- Shows the maker's name and serial number on the neck of a hanging camera robot.
- It sits on a flat side of a black aluminium yoke. That side is 58 mm wide, with the yoke's foot at the top; below the first 11 mm of its height only the two outer 8 mm are solid, with a gap between them.
- Two M2.5 threads, 44 mm apart, 8 mm below the yoke's foot, take screws 4 mm long.
- No part of the plate may stand above the foot, where another piece is bolted on.
- It carries no load, but must stay legible outdoors for years.
- 10 a year.

For ten plates a year I laser-cut a flat blank from 0.5 mm 5052 sheet. It keeps a bare aluminium colour, so it stands out against the black yoke, and it does not rust.

A blank plate would show neither name nor number, so after cutting I have both engraved between the screw heads, in two lines of letters 3 mm high and 0.2 mm deep, and filled with black paint. With 2 mm between them the lines take 8 of the plate's 14 mm, and 0.3 mm of sheet stays behind the letters. The number differs on each plate, so the program builds the common blank and gives the engraving as a note.

The blank is 50 × 14 mm. That leaves 4 mm of yoke at each end and 1 mm at the foot, and gives 3 mm from each screw's centre to the plate's end. The lower 4 mm bridges the gap in the yoke, which a plate without load can do. Two 2.9 mm holes at 44 mm centres take the M2.5 screws, and the thin sheet leaves 3.5 mm of their length for the thread. The corners have a 1 mm radius so that they don't catch a sleeve or a cable.

CAD program (FreeCAD, mm):

```python
"""Name plate. The origin is at the middle of its back, 8 mm below the yoke's foot; Y points up to the foot, Z away from the yoke."""

import FreeCAD as App
import Part
from FreeCAD import Vector

CLEAR = {2.5: 2.9, 3: 3.4, 4: 4.5, 5: 5.5}  # ISO 273 clearance holes
NAME_PLATE = (50, 14, 0.5)
NAME_PLATE_SCREWS = (-22, 22)


def holes(points, d, start, end):
    """Round holes square to the plane, between two heights over it."""
    return [Part.makeCylinder(d / 2, end - start, Vector(x, y, start)) for x, y in points]


def pad(size, radius, start, end):
    """A rounded rectangle, raised or sunk between two heights over the plane."""
    box = Part.makeBox(size[0], size[1], end - start, Vector(-size[0] / 2, -size[1] / 2, start))
    corners = [e for e in box.Edges if abs(e.CenterOfMass.z - (start + end) / 2) < 1e-6]
    return box.makeFillet(radius, corners)


# After cutting, the maker's name and the plate's own serial number are engraved between the screw heads,
# in two lines 3 high, 2 apart and 0.2 deep, and filled with black paint; the letters are not drawn
plate = pad(NAME_PLATE, 1, 0, NAME_PLATE[2])
plate = plate.cut(holes([(x, 0) for x in NAME_PLATE_SCREWS], CLEAR[2.5], 0, NAME_PLATE[2]))

result = plate
Part.show(result)
```
